Three live pockets in the underside of a 600 V terminal body need one V-0 cover that also carries the copper bars and keeps 10 mm of creepage between poles. In mm back from the body's front and from its underside, the pockets are 13 wide at 14.5 pitch, 2.8 to 31.7 back, with clamps from 2.25 up and screw heads from 2.5 up; fins 0.9 thick under the two partitions reach 1.4 down, 16.45 to 35.75 back; each bar, 8.4 wide, comes down 19.5 to 21.5 back, lies with its underside 1.25 down, 24 to 32 back, narrows between 29.2 and 30.3 back to a 6.2 wide neck, then bends down, front face 34.5 back, inside a 9.2 wide hood. Beneath, 6.5 down, is a 45 mm wide breaker with barriers 1.5 thick and 3.5 high midway between poles; cables are pushed onto the bars by hand, and 100,000 covers are needed yearly.

Walls this thin between poles give too little creepage if the joint stays open, so the cover is welded. I mould it in V-0 glass-filled PA6, to match the body, in a plain two-plate tool.

Three plugs enter the pockets. Their tops are 0.1 mm a side small, to find the way in. Their feet are 0.2 mm a side large over 1.2 mm of height and melt in the ultrasonic weld. The plugs end 2 mm up, just under the clamps, with a small saddle below each screw head.

The fins enter grooves 1.1 mm wide and 1.5 mm deep, which lengthens the path under the partitions. Ribs 5.1 mm wide on the back do the same between the hoods. Ending level with the fins, at 35.75 mm back, the ribs would leave at most 9.0 mm from neck to neck, 1.0 mm short, along the unwelded seam and round the rear end of a fin. I therefore run them 1.5 mm further back, to 37.25 mm, and ask the body's designer to bring the fins, and the ledge above them, as far before the tools are cut; until then the path stays 1.0 mm short, for the ribs alone gain nothing there. With all three, even a straight line from a neck's front edge to the fin's end, through the corner of the hood, makes the path 2 × √(3.7² + 2.75²) + 0.9 = 10.1 mm.

Each bar lies in a cup on two cross ribs, which take the push of the cable. Around these ribs the tongues are cored out to keep the walls even. Two slots, 2 mm wide and 4 mm high, clear the breaker's barriers.

The model, in CadQuery:

```python
"""Base. A cage is a clamp; a web is the flat part of a bar."""

import cadquery as cq

PITCH = 14.5
POLES = (-PITCH, 0, PITCH)
SEAM = 19  # from the bars' lower ends up to the body's underside
DRAFT = 0.5
FIT = 0.15  # round a conductor in its seats
PLAY = 0.2  # round a cage, a screw head or a neck
SCREW_L = 13
HEAD_D = 9
HEAD_H = 3.5
HEAD_Y = 3
COPPER, BEND_R = 2, 2.5  # strip of temper R290, and its inner radius
NECK_W = 6.2
WEB_Z = -1.25  # the web's underside: it lies close under the cage, and stops a cable that is stripped 12
PAD_Y = HEAD_Y + HEAD_H + SCREW_L
PAD_BACK = PAD_Y + COPPER
OPENING = 8.2
STEEL = 1.8
FOLD_R = 1
CAGE_Y = PAD_BACK + OPENING  # when open
WIDTH, HEIGHT, CORNER_R, EDGE_R = 45, 14, 0.7, 0.4
PANEL_H, PANEL_BEVEL, PANEL_R, BORDER = 0.3, 0.2, 2.7, 0.55  # the raised panel on the skirt's front
WALL = 1.5
END_WALL = 2.8
CHAMFER = 0.4
RIB = 1.2
CRADLE_Y = 5.5
POCKET_R = 1
AXIS = HEIGHT / 2
CABLE_Y = PAD_BACK + OPENING / 2
POCKET_W, POCKET_BACK = PITCH - WALL, CAGE_Y + STEEL + PLAY
DEPTH = POCKET_BACK + END_WALL
FORK_Y, FORK_BACK = DEPTH, DEPTH + COPPER  # the neck's two faces, just behind the body
STEP_H, SKIRT_H, TONGUES_W, STEP_R, SLOT_W = 2.5, 6.5, 38.2, 1.2, 2
SKIRT_Y, BASE_WALL, FLOOR, PLUG_H, SADDLE_W, CUP_W = 15, 1.25, 1, 2, 4, 9.5
WELD, WELD_H, LEAD_IN, TRAP = 0.2, 1.2, 0.1, 0.3  # the shear joint: interference a side, its height, play above it, and flash trap
BARRIER_W, BARRIER_H, BARRIER_BACK = WALL - 2 * TRAP, 1.4, DEPTH + 2.75  # the partitions run on into grooves in the base; they must end as far back as its ribs, for 10 of creepage round their ends
HOOD_W, HOOD_BACK, NOTCH_W = TONGUES_W - 2 * PITCH, FORK_BACK + FIT + BASE_WALL, NECK_W + 2 * PLAY
WEB_FRONT, WEB_BACK = PAD_BACK + BEND_R, FORK_Y - BEND_R  # the web's flat
CUP_FRONT, CUP_BACK = SKIRT_Y + BASE_WALL, POCKET_BACK - BASE_WALL
POLE_PLACES = [(x, 0) for x in POLES]
GAP_PLACES = [(-PITCH / 2, 0), (PITCH / 2, 0)]
CENTRE = [(0, 0)]


def band(places, width, y0, y1, z, amount, radius=0, angle=DRAFT):
    """A block from y0 to y1 about each place, extruded from z, with its sides leaning in by angle."""
    plan = cq.Sketch().rect(width, y1 - y0)
    if radius:
        plan = plan.vertices().fillet(radius)
    return (
        cq.Workplane("XY", origin=(0, (y0 + y1) / 2, z))
        .pushPoints(places)
        .placeSketch(plan)
        .extrude(amount, taper=angle)
    )


def pockets(over, amount):
    """The three pockets' outlines, grown by over and extruded; their rear corners cradle the open cages."""
    plan = (
        cq.Sketch()
        .rect(POCKET_W + 2 * over, POCKET_BACK - END_WALL + 2 * over)
        .vertices("<Y")
        .fillet(POCKET_R + over)
        .reset()
        .vertices(">Y")
        .fillet(FOLD_R + STEEL + PLAY + over)
    )
    return (
        cq.Workplane("XY", origin=(0, (END_WALL + POCKET_BACK) / 2, 0))
        .pushPoints(POLE_PLACES)
        .placeSketch(plan)
        .extrude(amount)
    )


def solid_skirt():
    """The base below the seam, before it is cored."""
    skirt = band(CENTRE, WIDTH, SKIRT_Y + PANEL_H, DEPTH, 0, -STEP_H).union(
        band(CENTRE, TONGUES_W, SKIRT_Y + PANEL_H, DEPTH, 0, -SKIRT_H)
    )
    skirt = skirt.edges("|Y and <Z").fillet(CORNER_R)
    skirt = (
        skirt.edges("|Y")
        .filter(lambda e: abs(e.Center().x) < TONGUES_W / 2 and abs(e.Center().z + STEP_H) < FIT)
        .fillet(STEP_R)
    )
    skirt = (
        skirt.edges("|Y")
        .filter(lambda e: abs(e.Center().x) > WIDTH / 2 - FIT and abs(e.Center().z + STEP_H) < FIT)
        .fillet(CORNER_R)
    )
    skirt = skirt.faces("<Y").edges("not >Z").fillet(EDGE_R)

    # The raised panel follows the step
    x0, x1 = TONGUES_W / 2 - BORDER, WIDTH / 2 - BORDER
    z0, z1 = BORDER - SKIRT_H, BORDER - STEP_H
    panel = (
        cq.Sketch()
        .polygon([(-x0, z0), (x0, z0), (x0, z1), (x1, z1), (x1, 0), (-x1, 0), (-x1, z1), (-x0, z1), (-x0, z0)])
        .vertices(">>Y[1]")
        .fillet(STEP_R)
        .reset()
        .vertices("<Y")
        .fillet(PANEL_R)
    )
    skirt = skirt.union(cq.Workplane("XZ", origin=(0, SKIRT_Y, 0)).placeSketch(panel).extrude(-BASE_WALL))
    skirt = skirt.faces("<Y").edges("not >Z").chamfer(PANEL_BEVEL)
    skirt = skirt.intersect(band(CENTRE, 2 * WIDTH, SKIRT_Y, HOOD_BACK, 0, -SEAM))

    # Ribs between the hoods lengthen the creepage across the back
    skirt = skirt.union(band(GAP_PLACES, PITCH - HOOD_W - 2 * LEAD_IN, WEB_BACK, BARRIER_BACK, 0, -SKIRT_H))

    # Slots for the breaker's phase barriers
    return skirt.cut(band(GAP_PLACES, SLOT_W, 0, HOOD_BACK, -STEP_H, -SKIRT_H, angle=-DRAFT))


skirt = solid_skirt()

# Plugs: the top of each finds its pocket, the foot melts into it; a saddle lies under each head
base = skirt.union(pockets(WELD, WELD_H)).union(pockets(-LEAD_IN, PLUG_H))
base = base.faces(">Z").edges().chamfer(CHAMFER)
base = base.cut(band(POLE_PLACES, CUP_W, CRADLE_Y + RIB, CABLE_Y, BASE_WALL, PLUG_H, POCKET_R, angle=0))
base = base.union(
    band(
        POLE_PLACES, SADDLE_W, CRADLE_Y - RIB, CRADLE_Y + RIB / 2,
        PLUG_H, AXIS - HEAD_D / 2 - PLAY - PLUG_H, angle=0,
    )
)

# A cup in each tongue, with two cross ribs that carry the web, and a notch for its bend
cups = band(POLE_PLACES, CUP_W, CUP_FRONT, CUP_BACK, PLUG_H, WEB_Z - PLUG_H, POCKET_R).union(
    band(POLE_PLACES, NOTCH_W, CABLE_Y, HOOD_BACK, PLUG_H, WEB_Z - PLUG_H)
)
base = base.cut(cups)
core_h = FLOOR - SKIRT_H - WEB_Z
cores = (
    band(POLE_PLACES, CUP_W - 2 * FIT, CUP_FRONT + FIT, WEB_FRONT, WEB_Z, core_h, POCKET_R)
    .union(band(POLE_PLACES, CUP_W - 2 * FIT, WEB_FRONT + RIB, CUP_BACK - FIT, WEB_Z, core_h, POCKET_R))
    .union(band(POLE_PLACES, NECK_W, WEB_BACK - PLAY, DEPTH - BASE_WALL, WEB_Z, core_h))
    .intersect(band(CENTRE, TONGUES_W - 2 * BASE_WALL, 0, DEPTH, WEB_Z, core_h))
)
base = base.cut(cores)
base = base.cut(band(POLE_PLACES, NOTCH_W - FIT, WEB_BACK, HOOD_BACK, WEB_Z, -BEND_R))

# Grooves for the partitions
base = base.cut(
    band(GAP_PLACES, BARRIER_W + 2 * LEAD_IN, CUP_FRONT, HOOD_BACK, 0, -BARRIER_H - LEAD_IN, angle=0)
)

result = base
```
